This is the upper half of a pool robot's carrying handle, at its nose. It also closes the lid's two bearings and carries a water probe.

Datum: the lid's hinge axis on the centreline; x forward, y to the left, z up.

- Deck at z −10, 2.5 mm thick, with 3.9 mm holes at x 26, y ±82 and x 9, y ±99, reached from below. Round the deck the shell slopes down, in front from x 37.
- Lid pins, 7.5 mm across, end at y ±96.5. Forks at y ±91 hold them from below and are open upward. The lid is 184 mm wide, its front edge is at x 9, and it opens by 100°.
- Side panels follow behind the legs. Their front edges lean back, from x 23.5, z −40 to x −8.5, z 6; within y ±102 a notch leaves room for the bearing caps as far back as x −12.
- The handle's lower half bears at z −7, at x 71.5, y ±32 and x 61, y ±88, and is fixed from below. The edges of the two halves meet in a plane that rises from z −14.3 at x 14 to z −3.8 at x 86.
- Probe: 26 mm level foot at x 44, y −72, z 6, with a 3 mm screw through its centre and a 3.1 mm peg 8 mm inboard.
- Front tyres reach x 71; the handle must meet a wall at least 10 mm before them.

Fingers pull forward with 200 N when the robot is lifted full of water. Sun, chlorine, and no trapped air. Build rate: 20,000 a year.

The load goes from the fingers through two legs into the deck, so I make a U, 228 mm wide, with a 104 mm opening for the hand. Its nose is at x 86, 15 mm ahead of the tyres.

ASA stands the sun, and injection moulding gives grip, bearing caps and probe seat in one piece. The wall is 3 mm and open below; the lower half closes the grip. The edges of the grip round off in an oval for the hand.

Four bosses stand on the deck and take 3.5 mm screws from below, each with 200 / 4 = 50 N across it. Four smaller ones take the lower half's screws. The strength of the grip still needs a pull test.

Beside the lid the legs run back as caps. Slots in them, open downward and 7.9 mm wide, close over the pins, so the lid needs no separate bearing covers. The probe gets a level seat with two 3.4 mm holes; the second stops it from turning. Two 4 mm vents let air out of the grip.

CAD program (CadQuery, mm):

```python
"""Handle. Here the lid's hinge axis is at x -140, z 228; x runs to the rear and y to the right."""

from math import copysign, cos, pi, radians, sin, tan
import cadquery as cq

HINGE_AXIS = (-140, 228)
TRUNNION_D = 7.5
HEAVY = 3
PILOT_35 = 2.8
BOSS_35 = 7
PILOT_29 = 2.3
BOSS_29 = 6
SHUT_OFF = 3.5  # lean of the faces on which the halves of a mould shut
DECK, WIDEST_X = 218, -30
SHELL_ROWS = [
    (182.5, -0.062, -199.2, 184.6, 138.8, 6, 3.6, 0.8, 0.6),
    (DECK, 0, -177, 153, 112, 6, 4.2, 0.5, 1),
]
VENT_D = 4
GRIP_VENTS = [(-215, -14), (-215, 14)]
HANDLE_CROWN = (236.6, 0.018)
HANDLE_SEAM = (191.4, -0.145)
HANDLE_NOSE, HANDLE_HALF, HANDLE_WIDEST, HANDLE_FULLNESS, HANDLE_TOP = -226, 114, -140, 6, 234
HANDLE_ROUND = (6.5, 9.5, 6)
UPRIGHT_SEAM = (-169.5, 1, 0.8)  # x, width and depth
FINGER_X = -199
FINGER_HALF = 52
HANDLE_BACK, HANDLE_INNER, HANDLE_END, CAP_HALF = -157.2, 93, -132, 101  # its recess for the lid, and the caps of the lid's bearings
HANDLE_SCREWS = [(x, s * y) for s in (-1, 1) for x, y in ((-166, 82), (-149, 99))]
GRIP_SCREWS = [(x, s * y) for s in (-1, 1) for x, y in ((-211.5, 32), (-201, 88))]
GRIP_JOINT = 221
PILOT_TOP = 229.8
PROBE_AT = (-184, 72)
PROBE_BASE = 26
PANEL_FRONT = [(-163.5, 188), (-131.5, 234)]


def post(d, z0, z1, draft, points):
    """Round pins, d across at z0, narrowing toward z1 by their draft."""
    h = abs(z1 - z0)
    pin = cq.Solid.makeCone(d / 2, d / 2 - h * tan(radians(draft)), h, cq.Vector(0, 0, z0), cq.Vector(0, 0, z1 - z0))
    return cq.Workplane("XY").pushPoints(points).eachpoint(lambda loc: pin.moved(loc))


def boss(d, tip, root, points):
    return post(d, tip, root, -0.75, points)


def hole(d, z0, z1, points):
    return cq.Workplane("XY", origin=(0, 0, z0)).pushPoints(points).circle(d / 2).extrude(z1 - z0)


def pilot(d, mouth, floor, points):
    """Cored holes, d across at their mouth."""
    return post(d, mouth, floor, 0.6, points)


def plan(row, wall, widest):
    """One plan section of a sculpted body."""
    z, tilt, front, rear, half, n_front, n_rear, inward, down = row
    edges, inset = [], wall * inward
    for side in (1, -1):
        points = []
        for k in range(29):
            c, s = side * cos(pi * k / 28), side * sin(pi * k / 28)
            n, reach = (n_rear, rear - inset - widest) if c > 0 else (n_front, widest - front - inset)
            r = (abs(c) ** n + abs(s) ** n) ** (-1 / n)
            x = widest + reach * r * c
            points.append(cq.Vector(x, (half - inset) * r * s, z + tilt * x - wall * down))
        ends = [cq.Vector(0, way * side * (half - inset) * pi / 28, 0) for way in (1, -1)]
        edges.append(cq.Edge.makeSpline(points, tangents=ends, parameters=list(range(29)), scale=False))
    return cq.Wire.assembleEdges(edges)


def skin(rows, wall, widest, ruled=False):
    """A body lofted through its rows; with a wall, the room inside."""
    return cq.Workplane(obj=cq.Solid.makeLoft([plan(row, wall, widest) for row in rows], ruled))


def trunnion_slot(y0, y1):
    """The handle's half of a bearing of the lid, open downward."""
    (x, z), r = HINGE_AXIS, TRUNNION_D / 2 + 0.2
    return (
        cq.Workplane("XZ")
        .workplane(offset=y0)
        .moveTo(x - r, z)
        .threePointArc((x, z + r), (x + r, z))
        .lineTo(x + r + 0.3, z - 13)
        .lineTo(x - r - 0.3, z - 13)
        .close()
        .extrude(y1 - y0)
    )


def ahead_of_panels(gap):
    (x0, z0), (x1, z1) = PANEL_FRONT
    end = HANDLE_END - 0.5
    knee = z0 + (z1 - z0) * (end + gap - x0) / (x1 - x0)
    return (
        cq.Workplane("XZ")
        .polyline([(-260, z0), (x0 - gap, z0), (end, knee), (end - 0.2, HANDLE_TOP + 5), (-260, HANDLE_TOP + 5)])
        .close()
        .extrude(200, both=True)
    )


def ahead_of_caps():
    z0, z1 = HANDLE_TOP + 0.5, DECK - 15
    length, width = HANDLE_END + 200, 2 * CAP_HALF
    lean = (z0 - z1) * tan(radians(1))
    return (
        cq.Workplane("XY", origin=((HANDLE_END - 200) / 2, 0, z0))
        .rect(length, width)
        .workplane(offset=z1 - z0)
        .rect(length - 2 * lean, width - 2 * lean)
        .loft(ruled=True)
    )


def lid_recess(wall=0):
    z0, z1 = DECK - 15, HANDLE_TOP + 3
    low = wall - 0.9
    high = low + (z1 - z0) * tan(radians(SHUT_OFF))
    floor, mouth = (
        cq.Sketch().rect(-HANDLE_BACK + 2 * grow, 2 * HANDLE_INNER + 2 * grow).vertices().fillet(6 + grow)
        for grow in (low, high)
    )
    return (
        cq.Workplane("XY", origin=(HANDLE_BACK / 2, 0, z0))
        .placeSketch(floor, mouth.moved(cq.Location(cq.Vector(0, 0, z1 - z0))))
        .loft(ruled=True)
    )


def oval_rows(past, front, rear, half, in_front, at_flank):
    """Rows that round off in a quarter oval, from the handle's seam to its crown. They begin and end so far past these."""
    rows = []
    (z0, tilt0), (z1, tilt1) = (HANDLE_SEAM[0] - past[0], HANDLE_SEAM[1]), (HANDLE_CROWN[0] + past[1], HANDLE_CROWN[1])
    for turn in (radians(10 * k) for k in range(9)):
        rise, inset = sin(turn) / sin(radians(80)), 1 - cos(turn) + 0.1 * sin(turn)
        rows.append((z0 + (z1 - z0) * rise, tilt0 + (tilt1 - tilt0) * rise, front + in_front * inset, rear, half - at_flank * inset, HANDLE_FULLNESS, 4, copysign(cos(turn), in_front), rise))
    return rows


def handle_body(wall=0):
    """The U, between its outer skin and the opening for the fingers; with a wall, the room inside."""
    nose, flank, finger = HANDLE_ROUND
    outer = oval_rows((bool(wall), 0), HANDLE_NOSE, HANDLE_END + 30, HANDLE_HALF, nose, flank)
    opening = oval_rows((bool(wall) + 0.5, 0.3), FINGER_X, HANDLE_END + 45, FINGER_HALF, -finger, -finger)
    return skin(outer, wall, HANDLE_WIDEST).cut(skin(opening, wall, HANDLE_WIDEST + 3)).cut(lid_recess(wall))


def upright_seam():
    x, width, depth = UPRIGHT_SEAM
    return cq.Workplane("XY", origin=(x, 0, 195)).rect(width, 250).extrude(45).cut(handle_body(depth))


handle = (
    handle_body()
    .intersect(ahead_of_panels(0.3).union(ahead_of_caps()))
    .cut(upright_seam())
    .union(post(PROBE_BASE + 0.6, HANDLE_TOP, HANDLE_TOP - 2, -10, [PROBE_AT]))  # level seat of the probe
    .cut(handle_body(HEAVY))
    .cut(hole(PROBE_BASE - 3, HANDLE_TOP - 5, HANDLE_TOP - HEAVY, [PROBE_AT]))
    .cut(skin(SHELL_ROWS, -0.3, WIDEST_X, ruled=True))
    .union(boss(BOSS_35, DECK, HANDLE_TOP - 2, HANDLE_SCREWS))
    .union(boss(BOSS_29, GRIP_JOINT, HANDLE_TOP - 3, GRIP_SCREWS))
    .cut(pilot(PILOT_35, DECK, PILOT_TOP, HANDLE_SCREWS))
    .cut(pilot(PILOT_29, GRIP_JOINT, PILOT_TOP, GRIP_SCREWS))
    .cut(trunnion_slot(88, 98))
    .cut(trunnion_slot(88, 98).mirror("XZ"))
    .cut(hole(3.4, HANDLE_TOP - HEAVY - 1, HANDLE_TOP + 1, [(PROBE_AT[0], PROBE_AT[1] + y) for y in (0, -8)]))
    .cut(hole(VENT_D, HANDLE_TOP - 7, HANDLE_TOP, GRIP_VENTS))
)

result = handle
```
